A machine's clear front door hinges at the top and has no handle. This piece closes the foot of its frame and gives the fingers something to lift.
- Frame: two upright legs of 1.5 mm painted steel, 530 mm apart between their inner edges. The sill joins them in their plane.
- A clear pane is bonded behind legs and sill, so the back must be flat.
- Lifting takes up to 20 N at the foot, depending on its direction; allow for a careless pull of 100 N by one hand, 80 mm wide.
- No more than 15 mm of the view may be lost.
- It is met by bare hands many times a day.
- 300 a year.

One bend gives both functions. The sill is an angle of 1.5 mm DC01, 530 mm long, which fits between the legs and is welded to them. The same thickness as the legs keeps the back flush for the pane.

The upright side is 11 mm high, so it costs little view. Its top edge is folded forward by 15 mm, and the fingers push up under this lip anywhere along the door.

A careless pull at the lip's edge bends it with 100 N x 15 mm = 1,500 N mm. Over a hand's width of 80 mm the section modulus is 80 x 1.5² / 6 = 30 mm³, so the stress is 50 MPa and the lip springs back. Lengthwise, the bonded pane behind it carries the pull to the legs.

The lip's two front corners are rounded to 6 mm for the hands. Left square, its cut edges could cut the fingers that lift the door, so the lip's edge, round the corners too, and the sill's lower edge are broken by 0.3 mm on both faces before welding and coating. The program gives this break as a note and draws the edges square. Laser and brake suit the volume, and the sill is coated together with the frame.

The part in CadQuery (millimetres):

```python
"""Door sill."""

import cadquery as cq

THIN = 1.5
DOOR_X = 295
DOOR_BORDER = 30
DOOR_SILL = 11
DOOR_GRIP = 15
# edge break 0.3 on the lip's edge, round its corners too, and the sill's lower edge, before welding and coating; they are drawn square

half = DOOR_X - DOOR_BORDER
bend = 2 * THIN  # the bend's outer radius

# welded between the frame's legs once they are rolled
# its top edge is folded forward, and the fingers lift the door under it
sill = (
    cq.Workplane("YZ")
    .moveTo(THIN, 0)
    .lineTo(THIN, DOOR_SILL - bend)
    .tangentArcPoint((-bend, bend))
    .lineTo(-DOOR_GRIP, DOOR_SILL)
    .lineTo(-DOOR_GRIP, DOOR_SILL - THIN)
    .lineTo(THIN - bend, DOOR_SILL - THIN)
    .tangentArcPoint((bend - THIN, THIN - bend))
    .lineTo(0, 0)
    .close()
    .extrude(half, both=True)
    .faces("<Y")
    .edges("|Z")
    .fillet(6)
)

result = sill
```
